Needed: the piece between a toy quadcopter's rotor shaft and its propeller. All heights are from the top face of the shaft's upper ball bearing.

- Shaft: 1.48 mm up to 1.0, then 1.3 mm with a knurl up to 6.5.
- Bearing: the inner ring is 2.4 mm across and turns. The outer one begins at 3.1 mm and must not be touched. Leave a gap of 0.2 mm above the bearing.
- Propeller: its 7 mm stem starts at 5.8 and its hub ends at 17.8, with the blades at about 14. It will be bored to suit.
- One 1.4 mm tapping screw at 8.3, square to the axis, keeps the propeller on.
- Torque 9.7 mN m, lift 0.6 N, 4,500 rpm.
- The propeller must stand square and come off with a screwdriver.
- 400,000 a year.

A propeller that leans shakes the craft, so length of guidance settles the shape. A 4.8 mm body holds the stem from 5.8 to 10.6, and a 2.4 mm nose runs on up to 16.6, through the plane of the blades. With 0.05 mm of play over 10.8 mm the propeller can lean 0.3 degrees at most.

A flat on the body, 1.65 mm from the axis, takes the torque. The step at its foot is the ledge on which the propeller stands. The cross screw bites in a 1.1 mm hole and carries the lift.

The lower end is 2.6 mm wide, so it can meet only the bearing's inner ring. The stepped bore is 0.04 mm under the shaft's sizes, for a press fit.

Acetal is stiff, and it moulds accurately at this size. Body and nose taper slightly for release, and one slide forms the cross hole.

CAD program (CadQuery, mm):

```python
"""Propeller adapter. Its flat drives the propeller, which stands on the flat's step; body and nose keep it square, and the cross screw carries the lift.
The top face of the shaft's upper bearing lies at z = 32, and +z points up to the propeller."""

import math
import cadquery as cq

DRAFT = math.tan(math.radians(0.6))
GRIP = 0.04  # a small plastic seat is this much tight
SMALL_PILOT = 1.1
INNER_RING_D = 2.4
CARRIER_TOP_Z = 32
SHAFT_D = 1.48
SHAFT_L = 27
SHAFT_Z = 11.5
END_FLOAT = 0.4
SHAFT_END_D, SHAFT_STEP_Z = 1.3, 33  # the upper knurl raises this end to 1.4, which passes the bearings' 1.5 bores
ADAPTER_D, ADAPTER_FLAT, ADAPTER_TOP_Z, ADAPTER_NECK_D = 4.8, 1.65, 42.6, 3.2
NOSE_D = 2.4
NOSE_TOP_Z = 48.6
STEM_Z = 37.8
CROSS_SCREW_Z = 40.3


def pin(d, z0, z1):
    """A straight round between two heights."""
    return cq.Workplane("XY", origin=(0, 0, min(z0, z1))).circle(d / 2).extrude(abs(z1 - z0))


low, r, nose = CARRIER_TOP_Z + END_FLOAT / 2, ADAPTER_D / 2, NOSE_D / 2
top_r = r - DRAFT * (ADAPTER_TOP_Z - STEM_Z)
adapter = (
    cq.Workplane("XZ")
    .polyline([(0, low), (INNER_RING_D / 2 + 0.1, low), (ADAPTER_NECK_D / 2 - 0.1, low + 0.5), (ADAPTER_NECK_D / 2, STEM_Z - 1), (r, STEM_Z),
               (top_r, ADAPTER_TOP_Z - 0.4), (top_r - 0.4, ADAPTER_TOP_Z), (nose + DRAFT * (NOSE_TOP_Z - ADAPTER_TOP_Z), ADAPTER_TOP_Z),
               (nose, NOSE_TOP_Z - 0.3), (nose - 0.3, NOSE_TOP_Z), (0, NOSE_TOP_Z)])
    .close()
    .revolve(360, (0, 0, 0), (0, 1, 0))
)
flat = (
    cq.Workplane("YZ")
    .polyline([(-ADAPTER_FLAT, STEM_Z), (-ADAPTER_FLAT + 0.07, ADAPTER_TOP_Z), (-ADAPTER_D, ADAPTER_TOP_Z), (-ADAPTER_D, STEM_Z)])
    .close()
    .extrude(ADAPTER_D, both=True)
)
lead_in = cq.Solid.makeCone(SHAFT_D / 2 + 0.12, SHAFT_D / 2 - GRIP, 0.3, pnt=cq.Vector(0, 0, low))
cross_screw = cq.Workplane("XZ", origin=(0, 0, CROSS_SCREW_Z)).circle(SMALL_PILOT / 2).extrude(ADAPTER_D, both=True)

result = (
    adapter
    .cut(flat)
    .cut(pin(SHAFT_D - GRIP, low, SHAFT_STEP_Z))
    .cut(pin(SHAFT_END_D - GRIP, low, SHAFT_Z + SHAFT_L))
    .cut(cq.Workplane(obj=lead_in))
    .cut(cross_screw)
)
```
